- Skirt panel round the lower left rear corner of a field robot; it keeps splashes and hands out.
- Datum: x from the robot's centre line, y rearward from its middle, heights from the panel's lower edge.
- It continues a side panel that ends at x 462, y 399. From x 462, y 400 the shell runs inward at 22° to the robot's length, and then along the rear face at y 778.
- Height available: 85 mm, up to a window.
- Fixing tabs behind it: 24 and 305 mm along the slanting face from that start, and at x 206 on the rear face, each at heights 25 and 65. Smaller ones lie 105 and 250 mm along, at height 73.
- The tool's struts reach out to x 191. Leave them free.
- Only knocks and hose water load it.
- Five a year.

Nothing but knocks loads this panel, so 2 mm sheet in 5052-H32 will do. It bends without cracking and needs no paint outdoors. It is laser cut flat and gets a single bend.

That bend turns through 68°, and its radius follows from the tabs, which need flat metal. With 140 mm outside, the curve takes up 140 × tan 34° = 94 mm on each side of the corner. The slanting face then stays flat to about 313 mm, just past the tab at 305. The rear face is flat from x 215 inward, so the tab at 206 fits too. A larger radius would run into both.

The panel stops at x 198, which leaves 7 mm beside the struts. At its front end a 2 mm seam separates it from the side panel.

Eight holes of 4.5 mm take M4 screws at the main tabs and tapping screws at the small ones, and leave a little play for lining up the seams.

The model, in OpenSCAD:

```openscad
// Rear band left.

$fn = 96;

SKIN = 2;
HALF_W = 462;
SILL_Z = 715;
SKIRT_Z = 630;
SEAM = 1;
CREASE_Y = 400;
CHIN_Y = 778;
CHIN_ANGLE = 22;
CHIN_R = 140;
REAR_GAP_X = 198;
CHIN_X = HALF_W - (CHIN_Y - CREASE_Y) * tan(CHIN_ANGLE);
TAB_ZS = [695, 655];
CHIN_SCREWS = [24, 305];
REAR_TAB_X = 206;
LEDGE_SCREW_Z = 703;  // the small screws along the lower bands' top edge
LEDGE_RUNS = [105, 250];
CLEAR = 4.5;  // M4 clearance

BAND_X = HALF_W - SEAM * tan(CHIN_ANGLE);  // where a lower band starts
BAND_Y = CREASE_Y + SEAM;

// One face of the bent sheet, at a depth below the outer face.
function face_line(depth) = let (
    r = CHIN_R - depth,
    x = CHIN_X - CHIN_R * tan((90 - CHIN_ANGLE) / 2),
    y = CHIN_Y - CHIN_R
) [
    [BAND_X - depth * cos(CHIN_ANGLE), BAND_Y - depth * sin(CHIN_ANGLE)],
    for (a = [CHIN_ANGLE : 1 : 90]) [x + r * cos(a), y + r * sin(a)],
    [REAR_GAP_X, CHIN_Y - depth]
];

// The section of the bent sheet.
module strip() {
    outer = face_line(0);
    inner = face_line(SKIN);
    polygon(concat(outer, [for (k = [len(inner) - 1 : -1 : 0]) inner[k]]));
}

module through(d, length) {
    cylinder(d = d, h = length, center = true);
}

// A screw hole square to the slanted side, at a run from the crease.
module side_hole(run, z) {
    translate([HALF_W - run * sin(CHIN_ANGLE), CREASE_Y + run * cos(CHIN_ANGLE), z - SKIRT_Z])
        rotate([0, 90, CHIN_ANGLE])
            through(CLEAR, 20);
}

// A screw hole square to the rear face.
module rear_hole(x, z) {
    translate([x, CHIN_Y, z - SKIRT_Z])
        rotate([90, 0, 0])
            through(CLEAR, 20);
}

difference() {
    linear_extrude(height = SILL_Z - SKIRT_Z)
        strip();

    for (run = CHIN_SCREWS, z = TAB_ZS)
        side_hole(run, z);
    for (run = LEDGE_RUNS)
        side_hole(run, LEDGE_SCREW_Z);
    for (z = TAB_ZS)
        rear_hole(REAR_TAB_X, z);
}
```
